Design the push button that keeps an arm lock on a quadcopter from opening by accident. It slides across the lock lever's nose. Measure along its axis from the lever's middle, positive towards the finger.

The lever's faces are at ±12 mm. Its bore is 6 mm from +12 to −10.7, then 3.2 mm through. A 4 mm blade on the arm stands in the middle, from −2 to +2. It has a 7 mm round hole on the button's axis, and a 4.2 mm slot leads from there to the blade's edge. Released, the button must block the slot over 2 mm of the blade's thickness; pressed 2.8 mm, it must let the blade pass.

A spring of 0.95 N/mm, 5 mm outside and 10 mm long when free, sits on the floor at −10.7 and should push with 3 to 6 N. A DIN 6799 clip, size 2.3, retains the button at −12. Wet and dusty use, 480 a year.

Every function lies on one axis, so the button is a single turned piece in stainless steel 303, blackened.

A 5.95 mm barrel slides in the 6 mm bore. Its inner length ends at the blade's middle, so 2 mm of it stands in the round hole and cannot leave by the 4.2 mm slot. Next comes a 3 mm neck, 5.2 mm long. Pressed 2.8 mm, the neck spans −2.8 to +2.4 and clears both sides of the 4 mm blade.

The 8 mm head starts 2.8 mm outside the lever's face, so it stops the press at the right depth.

The barrel's heel is at −4, which leaves the spring 6.7 mm, and 3.9 mm when pressed. At about 0.95 N/mm that gives 3.1 to 5.8 N. A 3 mm tail passes through the spring and the lever, with a groove for the clip. Small chamfers help the barrel find its hole.

The part in build123d (millimetres):

```python
"""Safety button."""

from build123d import *

LEAD_IN, SMALL_EDGE = 0.5, 0.3
BEAM_W = 24
BLADE_T = 4
BUTTON_D, BUTTON_PLAY, BUTTON_NECK, BUTTON_CATCH, BUTTON_TRAVEL = 6, 0.05, 3, 2, 2.8
BUTTON_HEAD_D, BUTTON_HEAD_H, BUTTON_NECK_L, BUTTON_HEEL, BUTTON_TAIL = 8, 1.5, 5.2, -4, -14
CLIP_GROOVE_D, CLIP_GROOVE_W, CLIP_T = 2.3, 0.7, 0.6  # DIN 6799
BUTTON_END = BUTTON_CATCH - BLADE_T / 2  # the end of the barrel that stands in the keyhole


def outline(*corners):
    """A polygon, counter-clockwise; a third number rounds that corner."""
    with BuildSketch() as sketch:
        Polygon(*[corner[:2] for corner in corners], align=None)
        for x, y, radius in (corner for corner in corners if len(corner) == 3):
            fillet(sketch.vertices().sort_by_distance((x, y, 0))[0], radius)
    return sketch.sketch


def button_profile():
    """Radius and height of the button's corners from tail to head; height 0 is the middle of the lever."""
    barrel, neck, head = (BUTTON_D - BUTTON_PLAY) / 2, BUTTON_NECK / 2, BUTTON_HEAD_D / 2
    clip, under_head = -BEAM_W / 2, BEAM_W / 2 + BUTTON_TRAVEL
    groove, inner, outer = CLIP_GROOVE_D / 2, clip + CLIP_GROOVE_W - CLIP_T, clip - CLIP_T
    return [(neck - SMALL_EDGE, BUTTON_TAIL), (neck, BUTTON_TAIL + SMALL_EDGE), (neck, outer), (groove, outer), (groove, inner), (neck, inner),
            (neck, BUTTON_HEEL), (barrel - SMALL_EDGE, BUTTON_HEEL), (barrel, BUTTON_HEEL + SMALL_EDGE), (barrel, BUTTON_END - SMALL_EDGE), (barrel - SMALL_EDGE, BUTTON_END),
            (neck, BUTTON_END), (neck, BUTTON_END + BUTTON_NECK_L), (barrel, BUTTON_END + BUTTON_NECK_L), (barrel, under_head), (head, under_head),
            (head, under_head + BUTTON_HEAD_H - LEAD_IN), (head - LEAD_IN, under_head + BUTTON_HEAD_H)]


corners = button_profile()
with BuildPart() as part:
    revolve(Plane.XZ * outline((0, corners[0][1]), *corners, (0, corners[-1][1])), Axis.Z)

result = part.part
```
